Children must not reach the two AAA cells in a toy controller, so this cover opens only with a screwdriver and keeps its screw when off. From the centre of the opening's outer face, the recess is 51.7 × 23.8 mm and 1.4 mm deep. A 7.2 mm wide lobe runs out to y = −16.2 and ends in a round pocket 3.2 mm deep, with the screw boss behind it. At y = 11.9 the case floor is 1.4 mm thick, with slots 5.6 mm wide above it at x = ±12 that run back to y = 14.8. The screw is 2 × 8 mm, with a head 3.8 mm across and 1.66 mm high and a 1.4 mm neck 3 mm long. The cells rest on the cover's inner face, and 200,000 covers are needed a year.

A screw at one edge and hooks at the other give tool-only opening with a single fastener. Two tongues, 5 mm wide and 1.15 mm thick, reach 1.5 mm over the case floor. The door tilts in on them and swings shut.

The plate is 1.4 mm thick to lie flush, with 0.3 mm play all round. At the screw it deepens into a 6.6 mm round cup. A 4.4 mm counterbore, 2.0 mm deep, sinks the head 0.3 mm below the surface and leaves a 1.2 mm floor. The hole in that floor is 1.7 mm. The 2 mm thread cuts its way through once, then the 1.4 mm neck turns freely and the thread cannot drop back out.

Injection-moulded ABS suits the tongues and cup. The parting line steps up under the tongues, so no side core is needed.

The part in CadQuery (millimetres):

```python
"""Battery door."""

import cadquery as cq

ON_FLOOR = (True, True, False)
SIDES = (1, -1)
CELL_L = 44.3
STRIP_T = 0.3
BUTTON_H = 0.6
COIL_L = 4.2
BAY = (CELL_L + 2 * STRIP_T + BUTTON_H + COIL_L, 21.8, 13.4)
DOOR_T = 1.4
DOOR_LEDGE = 1
DOOR_PLAY = 0.3
DOOR_SCREW_Y = -16.2
DOOR_CUP_D = 7.2
HEAD_ROOM_D = 4.4
HEAD_SINK = 1.8
CAPTIVE_HOLE = 1.7
TONGUE_X, TONGUE_W, TONGUE_L = 12, 5, 1.5


def at_height(z, y=0):
    return cq.Workplane("XY", origin=(0, y, z))


DOOR = (BAY[0] + 2 * DOOR_LEDGE, BAY[1] + 2 * DOOR_LEDGE)

edge = DOOR[1] / 2
cup_d = DOOR_CUP_D - 2 * DOOR_PLAY
door = (
    at_height(0)
    .box(DOOR[0] - 2 * DOOR_PLAY, DOOR[1] - 2 * DOOR_PLAY, DOOR_T, centered=ON_FLOOR)
    .edges("|Z")
    .fillet(1.2 - DOOR_PLAY)
)
door = door.union(
    at_height(0, DOOR_SCREW_Y / 2).slot2D(-DOOR_SCREW_Y + cup_d, cup_d, 90).extrude(DOOR_T)
)
door = door.union(at_height(0, DOOR_SCREW_Y).circle(cup_d / 2).extrude(DOOR_T + HEAD_SINK))
door = door.cut(at_height(0, DOOR_SCREW_Y).circle(HEAD_ROOM_D / 2).extrude(HEAD_SINK + 0.2))
door = door.cut(at_height(0, DOOR_SCREW_Y).circle(CAPTIVE_HOLE / 2).extrude(DOOR_T + HEAD_SINK + 1))

tongue = [
    (edge - 1.6, DOOR_T),
    (edge - DOOR_PLAY, DOOR_T),
    (edge - DOOR_PLAY, DOOR_T + 0.05),
    (edge + TONGUE_L - 0.4, DOOR_T + 0.05),
    (edge + TONGUE_L, DOOR_T + 0.4),
    (edge + TONGUE_L, DOOR_T + 1.2),
    (edge - 1.4, DOOR_T + 1.2),
]
for s in SIDES:
    door = door.union(
        cq.Workplane("YZ")
        .workplane(offset=s * TONGUE_X)
        .polyline(tongue)
        .close()
        .extrude(TONGUE_W / 2, both=True)
    )
door = door.union(
    at_height(DOOR_T).pushPoints([(-10, 0), (10, 0)]).box(8, 1.2, 1.4, centered=ON_FLOOR)
)

result = door
```
